- Carries the crate rack of an orchard cart above its chassis; the rack must come off with hand tools.
- Datum: the top face of a 40 mm square chassis tube with 5 mm corner radii. The post stands on its centreline and stays there for good.
- The underside of the rack's floor bar lies 50 mm above the datum. The bar is 30 mm wide with 4 mm corner radii.
- The bar's bottom wall is 2 mm thick and has a 9 mm hole over the post's centre. A 14.5 mm hole in its top wall lets a screw and key in.
- Six posts share 200 kg of fruit and about 30 kg of rack. With a factor of three for bumps: 1,150 N down and 400 N sideways at the top, on each.
- Outdoors, wet. 120 a year.

The post is a plain round of S235, which welds to the steel chassis and can be coated with it. It is turned, drilled and tapped from bar, and its foot is faced in a second set-up, so both ends are square over the 50 mm length.

The tube's flat top is 40 - 2 x 5 = 30 mm wide. A diameter of 25 mm leaves 2.5 mm on each side for the weld. Strength doesn't decide it: 400 N x 50 mm is 20 N m at the foot, about 13 MPa.

The 9 mm hole suits an M8 screw. The thread is blind and 16 mm deep, with 6 mm of drilled run-out for the tap. An M8 x 16 screw loses 2 mm in the bar's wall and has 14 mm left in the post, so it clamps before it bottoms. Both rims have a 0.5 mm chamfer.

The part in build123d (millimetres):

```python
"""Rack post."""

from build123d import *

RACK_Z = 670
RACK_BOLT = 8
BEAM = 40
UPPER_Z = 600
POST_D, POST_H, POST_THREAD, POST_RUN_OUT = 25, RACK_Z - UPPER_Z - BEAM / 2, 16, 6
TAP_DRILL = {3: 2.5, 4: 3.3, 5: 4.2, 6: 5, 8: 6.8, 10: 8.5}
DRILL_POINT = 0.3


def outline(points, plane=Plane.XY, corner=fillet):
    """A face through the points; a third number rounds or chamfers that corner."""
    area = sum(a[0] * b[1] - a[1] * b[0] for a, b in zip(points, [*points[1:], points[0]]))
    with BuildSketch(plane) as sketch:
        Polygon(*[p[:2] for p in (points if area > 0 else points[::-1])], align=None)
        for u, v, size in (p for p in points if len(p) == 3):
            corner(sketch.vertices().sort_by_distance((u, v, 0))[0], size)
    return sketch.sketch


def half_section(*points):
    """The (r, z) section of a round piece; a third number chamfers that corner."""
    return outline(points, Plane.XZ, chamfer)


def tapped(d, depth, more=4):
    """A blind thread from the origin down, with its drilled run-out."""
    core = TAP_DRILL[d] / 2
    with BuildPart() as hole:
        revolve(half_section((0, 0), (d / 2, 0), (d / 2, -depth), (core, -depth), (core, -depth - more), (0, -depth - more - 2 * core * DRILL_POINT)))
    return hole.part


with BuildPart() as post:
    revolve(half_section((0, 0), (POST_D / 2, 0, 0.5), (POST_D / 2, POST_H, 0.5), (0, POST_H)))
    with Locations((0, 0, POST_H)):
        add(tapped(RACK_BOLT, POST_THREAD, POST_RUN_OUT), mode=Mode.SUBTRACT)

result = post.part
```
